Tilting part of a robot's wrist. Datum: where the bend axis (y) crosses the tool axis (x).

- It hangs on a 50 x 65 x 7 bearing at y = -48 to -55, behind a seal 70 mm across and 8 wide. The fixed body's face is at y = -38.
- On the bend axis, a shaft's tail bearing, 22 mm outside, lies at y = -98 to -104.
- A side shaft parallel to x, at y = -78, has a 40 mm bearing at x = 27 to 39.
- Two gears, 75 mm across at y = -78 and 87 mm at y = 0, turn between x = 90 and 102. The larger runs in a 37 mm bearing at x = 81 to 88.
- A front plate seats at x = 104, and a side plate at y = 63. The side plate brings in 612 N m about the bend axis.
- Bending 125 degrees either way, it must pass a neck that stands 36 mm above and below the axis, and the fixed body's barrel, up to 128 mm across about the bend axis.
- The end face at y = -111 carries a hose guide on two M6 screws, and an M6 grease nipple.
- Up to 80 degrees C, greased inside. 300 a year.

Crossing bores and gear rooms in one light body call for a casting: A356-T6, sand cast without a core and machined from three sides.

The neck shapes the back. The rear face slopes forward from x = 66 on the axis to about 93 at the edges, which leaves 2 mm at full bend.

Aluminium outgrows steel when warm. On 65 mm and 60 degrees of warming that is about 0.043 mm, so the main bearing's seat is bored to 64.95 mm. At 80 degrees C it still grips a ring of full size by 0.007 mm. But a bearing's ring may be 0.013 mm under size, and would then lie 0.006 mm loose, so every ring is also bonded in with a high-strength retaining compound. When warm, the bond has to stretch such a ring, about 2.5 mm thick, by that 0.006 mm. This takes 206000 x 0.006 / 65 x 2.5 / 32.5 = 1.5 MPa, and the compound holds over 10. The hub's face stands 1.5 mm from the fixed body.

The gears run in two overlapping pockets, 78 and 90 mm across, milled from the front.

Two 10 mm dowels take the side plate's torque. They stand 56 mm apart on the same side of the bend axis, so they work as a couple. Each carries 612 / 0.056 = 10.9 kN, or 73 MPa over its 15 mm depth, under half of the 165 MPa at which the casting yields. Four M8 screws clamp the joint.

The part in CadQuery (millimetres):

```python
"""Bend housing."""

import math
import cadquery as cq


class Bearing:
    def __init__(self, bore, d, width):
        self.bore, self.d, self.width = bore, d, width


X = cq.Vector(1, 0, 0)
Y = cq.Vector(0, 1, 0)
PITCH = {6: 1, 8: 1.25}
STOCK = 3
LEAD_IN = 0.5
DRILL_POINT = 140
OVER = 9


def facing(way, x=0, y=0, z=0):
    return cq.Plane((x, y, z), xDir=Y if way.x else X, normal=way)


def polar(radius, angle):
    return radius * math.cos(math.radians(angle)), radius * math.sin(math.radians(angle))


def warm_seat(bearing):
    """The bore in aluminium that still grips a steel ring of full size at 80 degrees C; retaining compound holds one that is under size."""
    return round(bearing.d * (1 - 0.0007), 2)


def tip_d(module, teeth):
    return module * (teeth + 2)


B6203 = Bearing(17, 40, 12)
B6805 = Bearing(25, 37, 7)
B6810 = Bearing(50, 65, 7)
B6900 = Bearing(10, 22, 6)
BEND_SEAL = Bearing(55, 70, 8)
BOND = 0.02
END_PLAY = 0.3
SMALL_BEVEL_BACK = 27
SIDE_Y = -78
BODY_FACE_Y = -38
HUB_GAP = 1.5
HUB_FACE_Y = BODY_FACE_Y - HUB_GAP
BEND_BEARING_Y = HUB_FACE_Y - BEND_SEAL.width - 0.5  # a lip seal in the hub's mouth shuts the grease in
SPIGOT_END, HOUSING_TOP_Y = BEND_BEARING_Y - B6810.width, SIDE_Y - 33
TAIL_Y = SIDE_Y - 20
HOUSING_BACK = 60
HOUSING_FRONT = 104
HOUSING_RADIUS = 66
LOBE_RADIUS = 47
SPUR_FLOOR = 87
CHEEK_Y = 63
SIDE_SPUR = (1.5, 48)  # module, teeth
FLANGE_SPUR = (1.5, 56)
HOUSING_WEDGE = [(66, 0), (68, 30), (82, 49), (94, 68), (HOUSING_FRONT + STOCK, 68), (HOUSING_FRONT + STOCK + 2, 0)]  # leaves room for the neck at full bend
HOUSING_OUTLINE = [(SIDE_Y, 0, LOBE_RADIUS), (0, 0, HOUSING_RADIUS), (CHEEK_Y + STOCK - 14, -30, 14), (CHEEK_Y + STOCK - 14, 30, 14), (0, 0, HOUSING_RADIUS)]
HOUSING_HUB = [(0, HUB_FACE_Y + 5.5), (42, HUB_FACE_Y + 2.5), (42, SIDE_Y + 10, 10), (33, HOUSING_TOP_Y - 2, 6), (0, HOUSING_TOP_Y - 4)]
HOUSING_ARM = [(10, 0), (10, 27), (60, 29, 20), (85, 36), (85, 0)]

# seats: plane, then bores (d, depth) from the mouth inward; a depth of 0 is a spot face
SPUR_ROOMS = [(facing(X, HOUSING_FRONT, y), [(tip_d(*gear) + 3, HOUSING_FRONT - SPUR_FLOOR)]) for y, gear in ((0, FLANGE_SPUR), (SIDE_Y, SIDE_SPUR))]
SIDE_SEAT = (facing(X, SPUR_FLOOR, SIDE_Y), [(B6203.d + 2.5, SPUR_FLOOR - SMALL_BEVEL_BACK - B6203.width - 2), (B6203.d + BOND, SPUR_FLOOR - SMALL_BEVEL_BACK), (36.5, SPUR_FLOOR - 8)])
SPUR_BEARING_X = SPUR_FLOOR - 6
SPUR_SEAT = (facing(X, SPUR_FLOOR), [(B6805.d, SPUR_FLOOR - SPUR_BEARING_X + END_PLAY), (34.5, 7.5)])
HOUSING_SEAT = (facing(Y, y=HUB_FACE_Y), [(92, 0), (BEND_SEAL.d, BEND_SEAL.width), (warm_seat(B6810), HUB_FACE_Y - SPIGOT_END), (60, HUB_FACE_Y - SPIGOT_END + 1), (44, HUB_FACE_Y - TAIL_Y),
                                         (B6900.d, HUB_FACE_Y - TAIL_Y + B6900.width + END_PLAY), (18, HUB_FACE_Y - TAIL_Y + B6900.width + 1.5)])
HOUSING_TOP = (facing(-Y, y=HOUSING_TOP_Y), [(76, 0)])

# holes: plane, points, d, depth, kind (tap, tap through, ream)
BRACKET_HOLES = (facing(-Y, y=HOUSING_TOP_Y), [(-24, 13), (-24, -13)], 6, 10, "tap")
WRIST_GREASE_HOLE = (facing(-Y, y=HOUSING_TOP_Y), [(0, 17)], 6, 13, "tap through")
PLATE_SCREWS, PLATE_PINS = [(41, 41), (0, 58), (-62, 44), (-62, -44), (0, -58), (41, -41)], [(-44, 44), (-44, -44)]
HOUSING_HOLES = (facing(X, HOUSING_FRONT), PLATE_SCREWS, 6, 11, "tap")
HOUSING_PIN_HOLES = (facing(X, HOUSING_FRONT), PLATE_PINS, 5, 8, "ream")
CHEEK_SCREWS, CHEEK_PINS = [(92, -15), (92, 15), (76, -22), (76, 22)], [(92, -28), (92, 28)]  # the two dowels bear the peak torque about the bend axis
CHEEK_TAPS = (facing(Y, y=CHEEK_Y), CHEEK_SCREWS, 8, 14, "tap")
CHEEK_PIN_SEATS = (facing(Y, y=CHEEK_Y), CHEEK_PINS, 10, 15, "ream")


def outline(workplane, points):
    """A closed profile through corners (x, y) or (x, y, radius), from a sharp first corner."""
    spots = [cq.Vector(*p[:2]) for p in points]
    workplane = workplane.moveTo(spots[0].x, spots[0].y)
    for k in range(1, len(points)):
        here = spots[k]
        if len(points[k]) == 2:
            workplane = workplane.lineTo(here.x, here.y)
            continue
        radius = points[k][2]
        back, on = (spots[k - 1] - here).normalized(), (spots[(k + 1) % len(spots)] - here).normalized()
        half = back.getAngle(on) / 2
        reach = radius / math.tan(half)
        start, end = here + back * reach, here + on * reach
        crown = here + (back + on).normalized() * (radius / math.sin(half) - radius)
        workplane = workplane.lineTo(start.x, start.y).threePointArc((crown.x, crown.y), (end.x, end.y))
    return workplane.close()


def hole_profile(d, depth, kind):
    """Half a hole: thread or bore, tap drill and drill point. Threads are drawn at their major diameter."""
    r = d / 2
    if kind == "tap through":
        return [(0, 1), (r, 1), (r, -depth - 2), (0, -depth - 2)]
    core, deep = pilot_drill(d, depth, kind)
    return [(0, 1), (r, 1), (r, -depth), (core / 2, -depth), (core / 2, -deep), (0, -deep - core / 2 / math.tan(math.radians(DRILL_POINT / 2)))]


def pilot_drill(d, depth, kind):
    """Diameter and depth of the drill that goes before a tap or a reamer."""
    if kind == "ream":
        return d - 0.2, depth + 1.5
    return round((d - PITCH[d]) * 10 + 0.01) / 10, depth + 2.5 * PITCH[d]


def has_lead_in(height):
    return height >= 3


def seat_profile(steps):
    points, top = [(0, OVER)], OVER
    for d, depth in steps:
        mouth = min(top, 0)
        if has_lead_in(depth + mouth):
            points.append((d / 2 + LEAD_IN, top))
            if top > 0:
                points.append((d / 2 + LEAD_IN, mouth))
            points += [(d / 2, mouth - LEAD_IN), (d / 2, -depth)]
        else:
            points += [(d / 2, top), (d / 2, -depth)]
        top = -depth
    return points + [(0, top)]


def cut_round(part, plane, points, profile):
    """Cuts a profile, revolved about the plane's z, out of a part at each point."""
    tool = cq.Workplane("XZ").polyline(profile).close().revolve(360, (0, 0), (0, 1)).val()
    return part.cut(cq.Workplane(plane).pushPoints(points).eachpoint(lambda loc: tool.moved(loc), True))


def bore(part, *seats):
    for plane, steps in seats:
        part = cut_round(part, plane, [(0, 0)], seat_profile(steps))
    return part


def drill(part, *holes):
    for plane, points, d, depth, kind in holes:
        part = cut_round(part, plane, points, hole_profile(d, depth, kind))
    return part


def hull(workplane, circles):
    """The outline round circles (x, y, radius) that follow each other anticlockwise."""
    normals = []
    for (x0, y0, r0), (x1, y1, r1) in zip(circles, circles[1:] + circles[:1]):
        normals.append(math.degrees(math.atan2(y1 - y0, x1 - x0) - math.acos((r0 - r1) / math.hypot(x1 - x0, y1 - y0))))
    for k, ((x, y, r), start, end) in enumerate(zip(circles, normals[-1:] + normals, normals)):
        sweep = (end - start) % 360
        first, middle, last = [(x + dx, y + dy) for dx, dy in (polar(r, start + sweep * f) for f in (0, 0.5, 1))]
        workplane = workplane.lineTo(*first) if k else workplane.moveTo(*first)
        workplane = workplane.threePointArc(middle, last)
    return workplane.close()


def bend_housing_body():
    wedge = (
        cq.Workplane("XZ", origin=(0, CHEEK_Y, 0))
        .polyline(HOUSING_WEDGE + [(x, -z) for x, z in HOUSING_WEDGE[-2:0:-1]])
        .close()
        .extrude(CHEEK_Y + 130)
    )
    hub = outline(cq.Workplane("XY"), HOUSING_HUB).revolve(360, (0, 0), (0, 1))
    arm = outline(cq.Workplane("XY", origin=(0, SIDE_Y, 0)), HOUSING_ARM).revolve(360, (0, 0), (1, 0))
    return (
        hull(cq.Workplane("YZ", origin=(HOUSING_BACK, 0, 0)), HOUSING_OUTLINE)
        .extrude(HOUSING_FRONT - HOUSING_BACK)
        .intersect(wedge)
        .union(hub)
        .union(arm)
    )


housing = bend_housing_body()
housing = bore(housing, *SPUR_ROOMS, SIDE_SEAT, SPUR_SEAT, HOUSING_SEAT, HOUSING_TOP)
housing = drill(housing, HOUSING_HOLES, HOUSING_PIN_HOLES, CHEEK_TAPS, CHEEK_PIN_SEATS, BRACKET_HOLES, WRIST_GREASE_HOLE)

result = housing
```
